- Steady the hub of a bevel pinion on a gear motor's shaft, so that the gearbox is spared the teeth's side force.
- Datum: the motor's seating face on an 8 mm aluminium mount. The mount has a 17 mm bore right through, opened to 20 mm for the first 2.5 mm to take the motor's pilot.
- The pinion's hub is hardened, ground to 15 mm, and runs from 3 to 10.4 mm.
- The teeth push sideways with up to about 720 N, centred 15 mm from the datum, at 40 rpm.
- Greased, inside a dry, sealed housing. The part is fitted from the motor's side before the motor.
- 200 a year.

Only 1 mm of radius lies between hub and mount, which rules out a rolling bearing, so this is a plain bush. Speed is low: 15 mm at 40 rpm slides at 31 mm/s. Phosphor bronze on a hardened, greased hub suits that.

I make it 5 mm long, to lie from 3 to 8 mm, clear of the motor's pilot and flush with the mount's far face. The teeth's force alone presses it with 720 / (15 x 5) = 9.6 MPa. The teeth overhang the bush, so the true figure is higher, and wear is to be checked.

It is turned from bar in one piece. The outside is 17.04 mm, for a press fit. The bore is 15.06 mm, which leaves running play after pressing has closed it a little. The 0.3 mm chamfers are on the end that enters the mount first.

CAD program (build123d, mm):

```python
"""Pinion bush. z = 0 is its end toward the motor, 3 mm from the motor's seating face; z runs away from the motor."""

import math
from build123d import *

PINION_HUB, PINION_BUSH_D, PINION_BUSH_L = 15, 17, 5  # the hub runs in the mount, and spares the gearbox the teeth's side force


def polygon(plane, *corners):
    """A closed outline. A third number at a corner chamfers it, or rounds it if negative."""
    points, turns = [Vector(c[0], c[1]) for c in corners], []
    for i, (corner, p) in enumerate(zip(corners, points)):
        size = corner[2] if len(corner) > 2 else 0
        a, b = (points[i - 1] - p).normalized(), (points[(i + 1) % len(points)] - p).normalized()
        half = math.radians(a.get_angle(b)) / 2
        leg = size if size >= 0 else -size / math.tan(half)
        turns.append((p + a * leg, p + (a + b).normalized() * -size * (1 / math.sin(half) - 1) if size < 0 else None, p + b * leg))
    with BuildSketch(plane) as sketch:
        with BuildLine():
            for i, (start, middle, end) in enumerate(turns):
                if (start - turns[i - 1][2]).length > 1e-6:
                    Line(turns[i - 1][2], start)
                if middle is not None:
                    ThreePointArc(start, middle, end)
                elif (end - start).length > 1e-6:
                    Line(start, end)
        make_face()
    return sketch.sketch


def section(*corners):
    """Half the section of a turned piece, as (radius, z) corners."""
    return polygon(Plane.XZ, *corners)


bore, r = (PINION_HUB + 0.06) / 2, (PINION_BUSH_D + 0.04) / 2
with BuildPart() as bush:
    revolve(section((bore, 0), (r, 0), (r, PINION_BUSH_L, 0.3), (bore, PINION_BUSH_L, 0.3)), Axis.Z)

result = bush.part
```
